A two-station welding positioner needs a base that is jacked level on a concrete slab, grouted and held by M20 anchors. The datum is the turning axis, where a ring 390 outside and 300 inside is welded on, with four 9 mm clamping holes on a 358 circle from 55°; it brings 34 kN and 9 kN m of tipping in any direction. A foot 1,320 × 620 turns 65 above the base's underside, with a stop hanging 28 below it; a fixed 25 mm pin stands at x 570. Cables 13 thick run out at 120° to x, in two layers 88 wide on a 3 mm strip, to a box from 780 to 1,110. M6 screws along that line (distance; offset) hold a cover (240, 490, 740; ±68), the box (820, 1,070; ±182), a clamp (970; ±25, ±109) and an earth lug (1,022; 0). We build 12 a year.

The cables set the thickness. Two layers of 13 on a 3 mm strip stand 29 high, so a 30 mm plate lets them lie flush in a slot cut right through it. The hanging stop passes 7 mm above the plate, which leaves room for a thin cover. The slot is 100 wide and ends at 890, inside the box.

The main rectangle is 1,200 × 450. A tongue 180 wide carries the slot and widens to 388 under the box. Eight 22 mm holes take the anchors. With the foot turned across, it covers 310 either side of the axis, so the nearest holes, at 335, are still open from above. Rows about 330 apart share 9 kN m at roughly 7 kN an anchor, even without help from the weight. Four M16 threads take the levelling screws.

The outline is plasma-cut from S355, which welds well to the ring. The holes are drilled, and the pin's is reamed. The M6 threads are blind, 12 deep, so grout cannot rise into them.

The model, in FreeCAD:

```python
"""Floor plate."""

import math
import FreeCAD as App
import Part
from FreeCAD import Vector

PITCH = {3: 0.5, 5: 0.8, 6: 1, 8: 1.25, 10: 1.5, 12: 1.75, 16: 2}
CORE = {3: 2.5, 5: 4.2, 6: 5, 8: 6.8, 10: 8.5, 12: 10.2, 16: 14}
JIG_HOLE = 9  # for the screws that clamp the plate and its ring to the machine's table


def ring(circle, count, start=0):
    """Places on a pitch circle."""
    turns = [math.radians(start + 360 * k / count) for k in range(count)]
    return [(circle / 2 * math.cos(a), circle / 2 * math.sin(a)) for a in turns]


def polar(radius, angle):
    return ring(2 * radius, 1, angle)[0]


def turned(place, angle):
    return polar(math.hypot(*place), math.degrees(math.atan2(place[1], place[0])) + angle)


def pairs(*places):
    """Each place with its mirror image in x."""
    return [(side * x, y) for x, y in places for side in (-1, 1)]


FLOOR_LONG, FLOOR_WIDE, FLOOR_T, FLOOR_R, FLOOR_THREAD = 1200, 450, 30, 20, 12
ANCHORS, ANCHOR_HOLE = pairs((335, -145), (335, 145), (550, -185), (550, 185)), 22
LEVELLERS = pairs((490, -195), (490, 195))  # M16, to jack the plate level before it is grouted
PEDESTAL_OD = 390
TRENCH_ANGLE = 120
TRENCH_WIDE = 100
TRENCH_TO = 890
TONGUE_WIDE = 180
DUCT_FROM = 780
DUCT_LONG = 330
DUCT_WIDE = 330
DUCT_T = 2
DUCT_FLANGE = 26
DUCT_TO, DUCT_Y = DUCT_FROM + DUCT_LONG, DUCT_WIDE / 2 + DUCT_T / 2
DUCT_SCREWS = pairs((DUCT_Y + 16, 40), (DUCT_Y + 16, DUCT_LONG - 40))  # across, along
TRENCH_LID_SCREWS = [(x, side * 68) for x in (240, 490, 740) for side in (-1, 1)]
STOP_PIVOT = 570
LEVER_BORE = 25
GEAR_SPIGOT = 326
PEDESTAL_JIG = ring((GEAR_SPIGOT + PEDESTAL_OD) / 2, 4, 55)
BASE_CLAMP_X = DUCT_TO - 140
BASE_CLAMP_SCREWS = pairs((25, 0), (109, 0))
LUG_OFF = 52  # from its clamp
FLOOR_LUG = (BASE_CLAMP_X + LUG_OFF, 0)
FLOOR_HOLES = [turned(place, TRENCH_ANGLE) for place in [(DUCT_FROM + x, y) for y, x in DUCT_SCREWS] + [(BASE_CLAMP_X, y) for y, _ in BASE_CLAMP_SCREWS] + [FLOOR_LUG] + TRENCH_LID_SCREWS]


def slab(start, end, wide):
    """A block of the plate's thickness along x, centred in y."""
    return Part.makeBox(end - start, wide, FLOOR_T, Vector(start, -wide / 2, 0))


def along(shape):
    """Turned from x to the trench's direction."""
    return shape.rotated(Vector(0, 0, 0), Vector(0, 0, 1), TRENCH_ANGLE)


def rounded(shape):
    """All upright edges filleted."""
    return shape.makeFillet(FLOOR_R, [e for e in shape.Edges if e.BoundBox.ZLength > FLOOR_T / 2])


def hole(place, radius, depth=FLOOR_T + 1):
    """A drill for a hole from the top face, through or blind."""
    return Part.makeCylinder(radius, depth + 1, Vector(place[0], place[1], FLOOR_T - depth))


def drill_depth(size, thread):
    return thread + 2 * PITCH[size]


def tapped(place, size, thread):
    """A blind tapped hole."""
    return hole(place, size / 2, thread).fuse(hole(place, CORE[size] / 2, drill_depth(size, thread)))


floor = slab(-FLOOR_LONG / 2, FLOOR_LONG / 2, FLOOR_WIDE)
tongue = along(slab(0, DUCT_TO, TONGUE_WIDE))
duct_seat = along(slab(DUCT_FROM - FLOOR_R, DUCT_TO + FLOOR_R, 2 * (DUCT_Y + DUCT_FLANGE + DUCT_T)))
plate = rounded(floor.fuse([tongue, duct_seat]).removeSplitter())

trench = along(rounded(slab(-TRENCH_WIDE / 2, TRENCH_TO, TRENCH_WIDE)))
plate = plate.cut(trench)

holes = [hole(place, ANCHOR_HOLE / 2) for place in ANCHORS]
holes += [tapped(place, 6, FLOOR_THREAD) for place in FLOOR_HOLES]
holes += [hole(place, 16 / 2) for place in LEVELLERS]
holes.append(hole((STOP_PIVOT, 0), LEVER_BORE / 2))
holes += [hole(place, JIG_HOLE / 2) for place in PEDESTAL_JIG]

result = plate.cut(holes)
Part.show(result)
```
